On top of a robot's arm lies a sheet plate with sockets and air fittings, and its front edge needs a support from below. The support stands on a flat plate with two M4 threads, 23 mm either side of the middle; distances count back from their line and up from that plate. The socket plate's underside is 92.5 mm up. Two M4 screws come down through it, 43 mm back and 29.5 mm either side, and need threads in the support. Between them, 50 mm back, hang two air fittings with nuts 15 mm across flats, 11 mm to the right and 12 mm to the left. A bearing flange begins 12 mm in front of the line. A 5 mm driver must pass straight down at 2.6 mm back and 11.7 mm to the left. The arm's cover slopes back over the support: its inside front lies 9 mm back at 56 mm up, and 31 mm back at the socket plate, where it is about 74 mm wide. Pushing a plug home puts up to 50 N on the support. It is dry inside; 3,000 a year.

The support has to rise 92.5 mm and step back 43 mm, which one strip of sheet does with three bends. It is laser-cut from 2 mm DC01 and zinc plated.

The foot reaches 7 mm in front of its screws and leaves 5 mm to the bearing flange. The upright stands 14 mm behind them, then leans back to the top flange. Press nuts there give the M4 screws more thread than 2 mm of sheet could. An M4 press nut needs 6.9 mm from its centre to the edge of the sheet, and a support 70 mm wide would give it only 5.5 mm on the outer side. So the support is 73 mm wide, which gives it 7 mm and leaves about 0.5 mm to the cover on each side. The nuts' holes also begin only 2 mm from the bend, which would pull them out of round, so they are cut at 4 mm and drilled to 5.4 mm after bending.

A window 45 mm wide, from 29 mm up, divides the upper part into two arms and clears the air fittings' nuts. Each arm is 14 mm wide. With 25 N on each, 28 mm from the upright, the stress is 25 × 28 / (14 × 2² / 6) = 75 MPa, below the 140 MPa at which DC01 may yield. A 6 mm hole in the foot passes the driver.

The part in build123d (millimetres):

```python
"""Connector bracket. Stands on the nut plate and holds up the front of the connector plate, which has the sockets.

x points forward, y to the left and z up. The line of the foot's screws is at x = 136, and the nut plate's top at z = 306.
"""

import math
from types import SimpleNamespace as Sizes
from build123d import *

ARM_2 = 175
CLEAR = {2.5: 2.9, 3: 3.4, 4: 4.5, 5: 5.5, 6: 6.6, 8: 9}
CLINCH = {3: Sizes(hole=4.2, body=6.3, high=1.5), 4: Sizes(hole=5.4, body=7.9, high=2)}  # self-clinching nuts
HEAVY_SHEET = 2
TOP = 403
COVER_WALL = 2.5
TOP_SCREWS_X, TOP_SCREW_Y = (-26, 93), 29.5
NUT_POST = 298
NUT_PLATE_T = 8
BRACKET_X = 122
BRACKET_HALF = 36.5  # an M4 press nut needs 6.9 from its centre to the sheet's edge
BRACKET_SCREWS = [(136, -23), (136, 23)]
DRIVER_WAY = 6  # through nut plate and bracket, so that the second roll belt can be tensioned again in service
BELT_PITCH = 3
PINION_TEETH = 20
SPLINE_TEETH = 64
SECOND_BELT = 80
SECOND_HEADING = 19
IDLER_CIRCLE = 60
IDLER_EAR_ANGLE = 55
CUT = Mode.SUBTRACT


def polar(r, degrees, about=(0, 0)):
    return about[0] + r * math.cos(math.radians(degrees)), about[1] + r * math.sin(math.radians(degrees))


def circle_of(d, count, first=0, about=(0, 0)):
    return [polar(d / 2, first + 360 * k / count, about) for k in range(count)]


def both_sides(*points):
    return [(x, side * y) for x, y in points for side in (-1, 1)]


def turned_to(points, heading, about):
    return [polar(v, heading + 90, polar(u, heading, about)) for u, v in points]


def pitch_radius(teeth):
    return teeth * BELT_PITCH / (2 * math.pi)


def belt_span(small, large, teeth):
    """Centre distance at which a belt of so many teeth is taut."""
    step, span = pitch_radius(large) - pitch_radius(small), teeth * BELT_PITCH / 2
    for _ in range(30):
        lean = math.asin(step / span)
        span = ((teeth - (small + large) / 2) * BELT_PITCH - 2 * lean * step) / (2 * math.cos(lean))
    return span


SHAFT_AT = (ARM_2, 0)
IDLER_AT = polar(-belt_span(PINION_TEETH, SPLINE_TEETH, SECOND_BELT), SECOND_HEADING, SHAFT_AT)
IDLER_EARS = circle_of(IDLER_CIRCLE, 2)
IDLER_SCREWS = turned_to(IDLER_EARS, SECOND_HEADING + IDLER_EAR_ANGLE, IDLER_AT)
PLATE_TOP = TOP - COVER_WALL


def outline(points, plane=Plane.XY):
    """A polygon on a plane; a third number rounds that corner."""
    with BuildSketch(plane) as sketch:
        with BuildLine():
            Polyline([p[:2] for p in points], close=True)
        make_face()
        for x, y, r in (p for p in points if len(p) > 2):
            fillet(sketch.vertices().sort_by_distance((x, y, 0))[0], r)
    return sketch.sketch.face()


def oblong(x0, x1, y0, y1, r=0, plane=Plane.XY):
    return outline([(x, y, r) if r else (x, y) for x, y in ((x0, y0), (x1, y0), (x1, y1), (x0, y1))], plane)


def height(z):
    return Plane.XY.offset(z)


def bent(points, t, plane):
    """Section of bent sheet: one face follows the points, the metal lies to their left, and the inside radius is t."""
    path = [Vector(*p) for p in points]
    ways = [(b - a).normalized() for a, b in zip(path, path[1:])]
    near, far = [], []
    for p, a, b in zip(path, ways[:1] + ways, ways + ways[-1:]):
        q, turn = p + Vector(-a.Y - b.Y, a.X + b.X) * (t / (1 + a.dot(b))), a.cross(b).Z
        near.append((p.X, p.Y, 2 * t if turn > 0 else t) if turn else (p.X, p.Y))
        far.append((q.X, q.Y, t if turn > 0 else 2 * t) if turn else (q.X, q.Y))
    return outline(near + far[::-1], plane)


def drill(plane, points, d, depth):
    """Holes from a plane into the piece that is being built."""
    add([Solid.make_cylinder(d / 2, depth, Plane(plane.from_local_coords(p), z_dir=-plane.z_dir)) for p in points], mode=CUT)


t, foot, top = HEAVY_SHEET, NUT_POST + NUT_PLATE_T + HEAVY_SHEET, PLATE_TOP - HEAVY_SHEET
with BuildPart() as bracket:
    extrude(bent([(143, foot), (BRACKET_X, foot), (BRACKET_X, 362), (100, top), (TOP_SCREWS_X[1] - 7, top)], t, Plane.XZ), BRACKET_HALF, both=True)
    extrude(oblong(7 - TOP_SCREW_Y, TOP_SCREW_Y - 7, 335, TOP + 9, 5, Plane.YZ.offset(80)), 50, mode=CUT)
    drill(height(foot), BRACKET_SCREWS, CLEAR[4], t)
    drill(height(foot), IDLER_SCREWS[:1], DRIVER_WAY, t)
    drill(height(top), both_sides((TOP_SCREWS_X[1], TOP_SCREW_Y)), CLINCH[4].hole, t)  # cut at 4, and drilled to size after bending

result = bracket.part
```
